Seven sensors look out of a robot's round skirt, and their flat faces stand out from the curved wall. We want one band that frames them all and brings the surface roughly level. Make it for 150 robots a year, one each.

Use the robot's axis and the skirt's lower edge as datum, with 90° straight ahead. The skirt is 540 mm in diameter, 131 mm high and covers the front half. Five sensors, 48 × 29 mm with round ends, are at 22°, 59°, 90°, 121° and 158°. Two of 56 × 42 mm are at 43° and 137°. All are centred 91 mm up, and each face stands 1 mm out from the skirt at its middle. A bumper covers the lowest 25 mm.

The band carries no load. It is wiped down and sprayed with dilute disinfectant.

With no load to carry, the band only has to lie flat, frame the sensors and survive wiping. I rout it from 1.5 mm grey ABS, with a cutter of at most 6 mm for the 3 mm corners, and bend it hot over a drum. A laser would melt the edges and give off hydrogen cyanide. The sheet's own colour saves painting. It is bonded to the skirt over a 0.1 mm glue line.

The thickness follows from the sensor faces. They are flat on a round wall, so a wide one lies 0.6 mm below the band at its middle and about 0.8 mm above it at its ends. That is as level as a flat face gets here.

The band is 50 mm high. The tallest openings, 42.8 mm with their play, leave 3.6 mm above and below. It sweeps 164°, which leaves about 40 mm beyond the outermost sensors. The corners at both ends are rounded to 20 mm, so that no sharp corner invites peeling.

The part in build123d (millimetres):

```python
"""Sensor band. Z = 0 is the floor, 55 below the skirt's lower edge; +Y is straight ahead."""

import math
from functools import cache
from build123d import *

BOND = 0.2  # twice the glue line under the band
BASE_R = 270
SENSOR_Z, BAND_HIGH, BAND_SWEEP, BAND_T = 146, 50, 164, 1.5
BAND_R = BASE_R + BOND / 2
SONAR_SIZE, SONAR_TURNS = (48, 29), (22, 59, 90, 121, 158)
INFRARED_SIZE, INFRARED_TURNS = (56, 42), (43, 137)
SENSOR_PLAY = 0.4
LEFT = (-1, 0, 0)
FRONT = (0, 1, 0)
CUT = Mode.SUBTRACT


def polar(radius, turns):
    return [(radius * math.cos(math.radians(t)), radius * math.sin(math.radians(t))) for t in turns]


def facing(turn, radius, z, lean=0):
    """A place on a round wall: Z out of it, Y up along it."""
    return Rot(0, 0, turn - 90) * Pos(0, radius, z) * Rot(lean, 0, 0) * Plane(origin=(0, 0, 0), x_dir=LEFT, z_dir=FRONT).location


def turned(points, rounds=(), sweep=360, first=0, mode=Mode.ADD):
    """Revolves a profile of (radius, z) about Z; rounds: (corner, radius)."""
    plane = Plane(origin=(0, 0, 0), x_dir=(*polar(1, [first])[0], 0), z_dir=(*polar(1, [first - 90])[0], 0))
    with BuildSketch(plane) as profile:
        Polygon(*points, align=None)
        for k, radius in rounds:
            fillet(profile.vertices().sort_by_distance((*points[k], 0))[0], radius)
    revolve(profile.sketch, Axis.Z, sweep, mode=mode)


def ring(radii, z0, z1, sweep=360, middle=90, mode=Mode.ADD):
    turned([(radii[0], z0), (radii[1], z0), (radii[1], z1), (radii[0], z1)], sweep=sweep, first=middle - sweep / 2, mode=mode)


def through_wall(places, size, corner, z0, z1, mode=CUT):
    """An oblong along the Z of each place."""
    with BuildSketch() as shape:
        SlotOverall(*size) if 2 * corner >= size[1] else RectangleRounded(*size, corner)
    for place in places:
        extrude(place * Pos(0, 0, z0) * shape.sketch, z1 - z0, dir=Plane(place).z_dir, mode=mode)


SONARS, INFRAREDS = ([facing(turn, BASE_R, SENSOR_Z) for turn in turns] for turns in (SONAR_TURNS, INFRARED_TURNS))


def loose(size):
    return tuple(v + 2 * SENSOR_PLAY for v in size)


def sensor_openings():
    through_wall(SONARS, loose(SONAR_SIZE), SONAR_SIZE[1], -15, 10)
    through_wall(INFRAREDS, loose(INFRARED_SIZE), 3, -15, 10)


@cache
def make_sensor_band():
    with BuildPart() as part:
        ring((BAND_R, BAND_R + BAND_T), SENSOR_Z - BAND_HIGH / 2, SENSOR_Z + BAND_HIGH / 2, BAND_SWEEP)
        ends = [e for e in part.edges().filter_by(GeomType.LINE) if abs(e.length - BAND_T) < 0.01]
        fillet(ends, BAND_HIGH / 2 - 5)
        sensor_openings()
    return part.part


result = make_sensor_band()
```
